- Datum: swing axis of a robot arm, z = 0 on its pedestal, x forward. This part is the arm's fixed foot and its cable entry.
- Pedestal: eight M24 bolts at radius 400, 7.5° either side of each diagonal; 20 mm dowels at radius 450, 45° and 225°.
- Swing gearbox: 390 mm spigot, face at z = 200, 18 M16 threads on a 336 mm circle, 8 mm dowel at radius 180, 10°.
- Cable tube on the axis: 110 mm shank, 128 × 8 mm collar flush with z = 200.
- Stop pin: 46 mm shank, 64 deep from z = 200, at x = −318.
- Connector plate, 550 × 146 mm, upright at x = −655, centre z = 125; flat lid at z = 200.
- Cables: 50 mm grommet at x = −362, clamp at x = −420, both z = 105.
- Other parts turn above z = 210 within a radius of 220 mm, and above z = 235 further out.
- 45 kNm overturning, 12 kNm swing torque; dust; 1,000 a year.

A round tower takes the overturning from the gearbox to four feet, and a box grows out of its rear for the plugs. That shape, hollow throughout, is a sand casting in ductile iron, made in a core package.

The worst bolts see 4 × 45 / (8 × 0.8) = 28 kN each. The feet are 50 mm thick, and a 46 mm rib runs up to the tower between each pair of bolts. Only the four foot pads touch the pedestal; the rest of the underside starts 8 mm higher, so little is milled. The feet have no drain holes: at radius 478, beyond the rib, a hole would come out within the pad, which reaches to 488, and the pedestal would shut it, so that it drained nothing and only filled with dust. The two 9 mm drain holes are in the plug box's floor.

The gearbox sits on a 30 mm ceiling and is screwed from below. At 12 kNm each M16 holds 12,000 / (0.168 × 18) = 4.0 kN, which friction carries.

One dowel enters a round hole and the other a slot with 1 mm of float each way, so their distance needn't be exact. A bulkhead with the grommet's hole shuts the plug box off from the open underside.

The model, in CadQuery:

```python
"""Base."""

import math
import cadquery as cq

STOCK = 4
LEAD_IN = 1
SNUG = 0.02
DOWEL, DOWEL_DEPTH = 8, 10  # in each of the two pieces
SLOT_FLOAT = 1  # of a dowel in its slot, each way
CARRIER, CARRIER_CIRCLE, CARRIER_COUNT = 390, 336, 18
CARRIER_DOWEL_CIRCLE, CARRIER_DOWEL_ANGLE = 360, 10  # its dowel lies midway between two screws
FLANGE_COUNT = 24
CLAMP_HEIGHT, CLAMP_PITCH = 36, 33
GROMMET_HOLE, GROMMET_LENGTH = 50, 20


def polar(radius, angle):
    return radius * math.cos(math.radians(angle)), radius * math.sin(math.radians(angle))


def mirrored(half):
    """Points on the -y side, completed on the +y side."""
    return half + [(x, -y) for x, y in reversed(half)]


def level(z):
    return cq.Workplane("XY", origin=(0, 0, z))


def slab(points, z, height, radius=0):
    """An upright prism with rounded corners."""
    solid = level(z).polyline(points).close().extrude(height)
    return solid.edges("|Z").fillet(radius) if radius else solid


def spun(points, at=(0, 0, 0)):
    """(radius, z) points turned about z."""
    return cq.Workplane("XZ", origin=at).polyline(points).close().revolve(360, (0, 0, 0), (0, 1, 0))


def bored(at, d, depth):
    """A seat with its lead-in."""
    r = d / 2
    return spun([(0, -depth), (r, -depth), (r, -LEAD_IN), (r + LEAD_IN, 0), (0, 0)], at)


def tapped(place, points, depth, d=6, pitch=1):
    thread = place.pushPoints(points).circle(d / 2).extrude(-depth)
    core = place.pushPoints(points).circle((d - pitch) / 2).extrude(-depth - 3 * pitch)
    return thread.union(core)


DIAGONALS = (45, 135, 225, 315)
BASE_CIRCLE = 800
BASE_FEET = [polar(BASE_CIRCLE / 2, a) for a in DIAGONALS]
BASE_BOLTS = [polar(BASE_CIRCLE / 2, a + way * 7.5) for a in DIAGONALS for way in (-1, 1)]
BASE_DOWELS = [polar(450, a) for a in DIAGONALS[::2]]
BASE_TOP, REDUCER_1_FACE, BASE_CEILING, FOOT_TOP, BASE_GAP = 206, 200, 170, 50, 8
BOX_REAR, BOX_BOTTOM, BOX_TOP, BOX_HALF, PLATE_SEAT = -675, 50, 200, 310, -655
BOX_PLAN = [(BOX_REAR, -BOX_HALF), (-500, -BOX_HALF), (-400, -200)]
BOX_OPENING = [(-630, -284), (-514, -284), (-414, -174), (-374, -174)]
BULKHEAD = (-362, 0, 105)  # it shuts the connector box off from the open underside
COVER_FRONT = -345
COVER_SCREWS = mirrored([(-643, -100), (-643, -297), (-510, -297), (-405, -187), (-360, -90)])
PLATE_AT, PLATE, PLATE_WINDOW = (PLATE_SEAT, 0, 125), (550, 146, 6), (490, 100, 12)
PLATE_SCREWS = [(u, v) for u in (-260, -90, 90, 260) for v in (-62, 62)]
STOP_PIN_AT, STOP_PIN_SEAT = (-318, 0, BOX_TOP), (46, 64)
CLAMP_X, CLAMP_FOOT = BULKHEAD[0] - 58, BULKHEAD[2] - CLAMP_HEIGHT / 2
BASE_EARTH = (-540, -215, 86)
BOX_DRAINS, DRAIN = [(-600, y) for y in (-240, 240)], 9

# tower
tower = (
    cq.Sketch()
    .polygon([(0, BASE_GAP), (360, BASE_GAP), (354, 78), (285, 112), (268, 198), (0, 198), (0, BASE_GAP)])
    .vertices(cq.selectors.BoxSelector((1, 20, -1), (400, 300, 1)))
    .fillet(28)
)
base = cq.Workplane("XZ").placeSketch(tower).revolve(360, (0, 0, 0), (0, 1, 0))
base = base.union(level(190).circle(430 / 2).extrude(BASE_TOP + STOCK - 190))

# feet, each with a rib between its bolts
foot = (
    level(BASE_GAP).moveTo(370, 0).rect(260, 190).extrude(FOOT_TOP + STOCK - BASE_GAP)
    .edges("|Z").fillet(70)
    .faces(">Z").edges().fillet(10)
)
pad = level(-STOCK).moveTo(BASE_CIRCLE / 2, 0).circle(176 / 2).extrude(20)
rib = (
    cq.Workplane("XZ", origin=(0, 23, 0))
    .polyline([(240, 30), (462, 30), (462, 60), (262, 182), (240, 182)]).close()
    .extrude(46)
    .edges(cq.selectors.BoxSelector((245, -50, 40), (500, 50, 200)))
    .fillet(16)
)
for angle in DIAGONALS:
    for piece in (foot, pad, rib):
        base = base.union(piece.rotate((0, 0, 0), (0, 0, 1), angle))

# connector box
base = base.union(slab(mirrored(BOX_PLAN + [(-120, BOX_PLAN[-1][1])]), BOX_BOTTOM, BOX_TOP + STOCK - BOX_BOTTOM, 12))
base = base.cut(
    level(0).moveTo(PLATE_SEAT - STOCK - 30, 0).rect(60, PLATE[0] + 28).extrude(300).edges("|Z").fillet(8)
)

# scallops under the reducer's screws
scallops = [polar(505 / 2, 7.5 + 360 * k / FLANGE_COUNT) for k in range(FLANGE_COUNT)]
base = base.cut(level(184).pushPoints([p for p in scallops if p[0] > -110]).circle(32 / 2).extrude(30))

# rooms of tower and connector box
ceiling = BASE_CEILING - 3
base = base.cut(spun([(0, -10), (310, -10), (310, 22), (338, 34), (336, 64), (270, 97),
                      (252, ceiling), (51, ceiling), (51, 220), (0, 220)]))
base = base.cut(slab(mirrored([(-631, -297), (-505, -297), (-405, -187), (-130, -187)]), BOX_BOTTOM + 12, 100, 14))
base = base.cut(slab(mirrored(BOX_OPENING), 150, 70, 14))
base = base.cut(
    cq.Workplane("YZ", origin=(PLATE_SEAT - 10, 0, PLATE_AT[2]))
    .rect(PLATE_WINDOW[0], PLATE_WINDOW[1]).extrude(50)
    .edges("|X").fillet(PLATE_WINDOW[2])
)

# bulkhead with its grommet hole
base = base.union(
    cq.Workplane("YZ", origin=(BULKHEAD[0], 0, BULKHEAD[2] + 7)).rect(380, 110).extrude(GROMMET_LENGTH - 6)
)
base = base.union(cq.Workplane("YZ", origin=BULKHEAD).circle((GROMMET_HOLE + 18) / 2).extrude(GROMMET_LENGTH))
base = base.cut(cq.Workplane("YZ", origin=BULKHEAD).circle(GROMMET_HOLE / 2).extrude(GROMMET_LENGTH))

# bosses for earth screw, stop pin and cable clamp
base = base.union(cq.Workplane("XY", origin=BASE_EARTH).circle(22 / 2).extrude(-30))
stop_pin = level(BOX_TOP + STOCK).center(STOP_PIN_AT[0], 0)
base = base.union(stop_pin.circle(90 / 2).extrude(-(STOP_PIN_SEAT[1] + STOCK)))
base = base.cut(stop_pin.circle((STOP_PIN_SEAT[0] - 2 * STOCK) / 2).extrude(-(STOP_PIN_SEAT[1] + STOCK)))
base = base.union(level(CLAMP_FOOT).moveTo(CLAMP_X, 0).rect(40, 70).extrude(-28).edges("|Z").fillet(8))

# machined from below: feet, carrier screw seats, dowels
base = base.cut(level(0).pushPoints(BASE_FEET).circle(184 / 2).extrude(-(STOCK + 2)))
base = base.cut(
    level(BASE_CEILING).polarArray(CARRIER_CIRCLE / 2, 0, 360, CARRIER_COUNT).circle(28 / 2).extrude(-12)
)
base = base.cut(level(0).pushPoints(BASE_DOWELS[:1]).circle(20 / 2).extrude(28))
base = base.cut(
    level(0).center(*BASE_DOWELS[1])
    .slot2D(20 + SNUG + 2 * SLOT_FLOAT, 20 + SNUG, DIAGONALS[0]).extrude(28)
)

# top of the tower, stop pin seat and cover face
base = base.cut(level(BASE_TOP).circle(440 / 2).extrude(STOCK + 2))
base = base.cut(cq.Workplane("XY", origin=STOP_PIN_AT).circle(96 / 2).extrude(STOCK + 2))
base = base.cut(slab(
    mirrored([(BOX_REAR - 2, -BOX_HALF - 2), (BOX_PLAN[1][0], -BOX_HALF - 2), (COVER_FRONT + 2, BOX_PLAN[-1][1] - 12)]),
    BOX_TOP, STOCK + 2))

# carrier pilot, cable tube collar, cable tube seat and stop pin hole
base = base.cut(bored((0, 0, BASE_TOP), CARRIER, BASE_TOP - REDUCER_1_FACE))
base = base.cut(bored((0, 0, REDUCER_1_FACE), 130, 8))
base = base.cut(bored((0, 0, REDUCER_1_FACE - 8), 110, 27))
base = base.cut(bored(STOP_PIN_AT, STOP_PIN_SEAT[0], STOP_PIN_SEAT[1] + 1))

# bolt seats and bolt holes
base = base.cut(level(FOOT_TOP).pushPoints(BASE_BOLTS).circle(46 / 2).extrude(20))
base = base.cut(level(FOOT_TOP).pushPoints(BASE_BOLTS).circle(26 / 2).extrude(-FOOT_TOP))

# carrier screws and carrier dowel slot
base = base.cut(
    level(REDUCER_1_FACE).polarArray(CARRIER_CIRCLE / 2, 0, 360, CARRIER_COUNT).circle(17.5 / 2).extrude(-34)
)
base = base.cut(
    level(REDUCER_1_FACE).center(*polar(CARRIER_DOWEL_CIRCLE / 2, CARRIER_DOWEL_ANGLE))
    .slot2D(DOWEL + SNUG + 2 * SLOT_FLOAT, DOWEL + SNUG, CARRIER_DOWEL_ANGLE)
    .extrude(-(DOWEL_DEPTH + 1))
)

# cover screws
base = base.cut(tapped(level(BOX_TOP), COVER_SCREWS, 13))

# plate seat; it runs out with the end mill's radius
base = base.cut(
    level(PLATE_AT[2] + 1 - 80).center(PLATE_SEAT - 10, 0).slot2D(PLATE[0] + 2 + 20, 20, 90).extrude(2 * 80 - 2)
)

# drain holes, clamp, plate screws, earth screw
base = base.cut(level(BOX_BOTTOM + 12).pushPoints(BOX_DRAINS).circle(DRAIN / 2).extrude(-60))
base = base.cut(tapped(level(CLAMP_FOOT), [(CLAMP_X, way * CLAMP_PITCH / 2) for way in (1, -1)], 16))
base = base.cut(tapped(cq.Workplane(cq.Plane(PLATE_AT, (0, 1, 0), (-1, 0, 0))), PLATE_SCREWS, 13))
base = base.cut(tapped(level(BASE_EARTH[2]), [BASE_EARTH[:2]], 13))

# zero of axis 1: a two-pin gauge enters only at the axis's zero
base = base.cut(cq.Workplane("XZ", origin=(0, -276 - 1, 160)).circle(DOWEL / 2).extrude(-(8 + 1)))

result = base
```
